Two of these wheels carry the nose of a 9 kg robotic mower, so 40,000 are needed a year. Each turns on an 8 mm axle whose centre is 35 mm above the ground, in a swivelling fork with 30.4 mm between its arms and a crown 43 mm above the axle. It runs on two 608 ball bearings (8 x 22 x 7 mm), with a 12 mm spacer between their inner rings and 2 mm spacers outside them. On the steepest slope it carries 22 N, and about 110 N in a knock. The mower often turns on the spot, on wet grass, soil and paving, at 0.36 m/s.

The axle height fixes the diameter at 70 mm, and bearings and spacer fix the width at 26 mm. The load is small, so wear, knocks and a lasting fit of the bearings choose the material: unfilled acetal copolymer in a UV-stabilised grade, which is tough and needs no separate tyre. PA6 would stand grit and knocks somewhat better, but it swells too much for the seats.

The tread is crowned, 1.4 mm lower in radius at its edges than in the middle. On hard ground the wheel then touches on a narrow strip and scrubs less as the fork swivels. The crown's highest line is also the mould's parting line, so both halves draw freely.

Rim and hub are joined by a 2.6 mm web in the middle and six 1.8 mm ribs on each side. This keeps the sections thin and even, where a solid wheel would sink and cool slowly.

The bearing seats are bored after moulding to 21.85 mm, a press of 0.15 mm for the 22 mm rings while the acetal is dry, because moulded acetal alone would not hold that fit. Each is 7 mm deep and ends at a shoulder.

Water sets both the material and the size of the seats. In ordinary air PA6 takes up water and grows about 0.6%, or 0.13 mm across a seat, and on wet grass it grows more. A light press of 0.05 mm would then turn into at least 0.08 mm of play, and the rings would creep in their seats and wear them. Acetal copolymer grows less than 0.3% (0.07 mm) even when soaked, so about 0.08 mm of the press is left. While dry, the press stretches the seat by 0.7%, which acetal bears.

The part in CadQuery (millimetres):

```python
"""Caster wheel."""

import math
import cadquery as cq

DRAFT = 1.5
BEARING_SEAT = 21.85  # bored in dry acetal, for a ring of 22: the press outlasts its swelling
CASTER_R = 35
CASTER_W = 26


def lean(height, angle=DRAFT):
    return abs(height) * math.tan(math.radians(angle))


def rib(r0, r1, height, thick=2.0, angle=0.6):
    """A straight rib along x that thins from z = 0 toward height."""
    s = lean(height, angle)
    return (
        cq.Workplane("XY", origin=((r0 + r1) / 2, 0, 0))
        .rect(r1 - r0, thick)
        .workplane(offset=height)
        .rect(r1 - r0 - 2 * s, thick - 2 * s)
        .loft(ruled=True)
    )


half = CASTER_W / 2
upper = [
    (CASTER_R - 3.1, half),
    (CASTER_R - 3.3, 1.3),
    (13.5, 1.3),
    (13.3, half),
    (11.4, half),
    (BEARING_SEAT / 2, half - 0.5),
    (BEARING_SEAT / 2, half - 7),
    (10.2, half - 7),
]
lower = [(x, -z) for x, z in reversed(upper)]

wheel = (
    cq.Workplane("XZ")
    .moveTo(CASTER_R - 1.4, -half)
    .threePointArc((CASTER_R, 0), (CASTER_R - 1.4, half))
    .polyline(upper + [(10.1, 0)] + lower, includeCurrent=True)
    .close()
    .revolve(360, (0, 0, 0), (0, 1, 0))
)

for side in (1, -1):
    spoke = rib(12.5, CASTER_R - 2.5, side * (half - 2), 1.8)
    for k in range(6):
        wheel = wheel.union(spoke.rotate((0, 0, 0), (0, 0, 1), 30 + 60 * k))

result = wheel
```
